Each plug-in wing of a drone hangs on a round tube, and a second pin, parallel to the tube and 89 mm behind it, must stop the wing from turning and hold it on. The pin is fixed in the pod's shoulder, which has room for about 28 mm of it, and slides into the wing's root rib, where 22 mm is free in length and 13 mm in diameter; both holes will be made to suit. An M5 × 12 button-head screw comes from above through the rib, 11 mm outside the shoulder's face, with its head seated 7.5 mm above the pin's axis. The wing loads the pin with up to 90 N up or down, and launch pulls it outward with 53 N. Wings go on and off often; 80 pins a year.

The pin needs a true diameter, a crosswise thread and little weight, so I turn it from 6061-T6 bar and then drill and tap it.

I choose 10 mm across and 48 mm long. That puts about 27 mm in the shoulder, enough for a bonded fit, and 21 mm in the wing. The 90 N acts about 11 mm from the shoulder's face: 1,000 N·mm / 98 mm³ ≈ 10 MPa. At the threaded hole the section is weaker but the moment smaller, and the stress is about the same.

The M5 thread goes right through, 10 mm from the outer end. With its head 7.5 mm above the axis, the screw engages 9.5 of the 10 mm and does not come out below. The 53 N launch pull is small for it.

The outer end has a 1 mm chamfer so that the wing finds it. The inner end stays square, as it is bonded in once.

The part in CadQuery (millimetres):

```python
"""Wing dowel: z points outward along the pin, from 0 on the wing screw's axis; x points up that screw."""

import cadquery as cq

DOWEL = 10
DOWEL_ENDS = (-38, 10)

a, b = DOWEL_ENDS
dowel = (
    cq.Workplane("XY", origin=(0, 0, a))
    .circle(DOWEL / 2)
    .extrude(b - a)
    .faces(">Z")
    .chamfer(1)
)
bore = cq.Workplane("YZ").circle(5 / 2).extrude(DOWEL, both=True)

result = dowel.cut(bore)
```
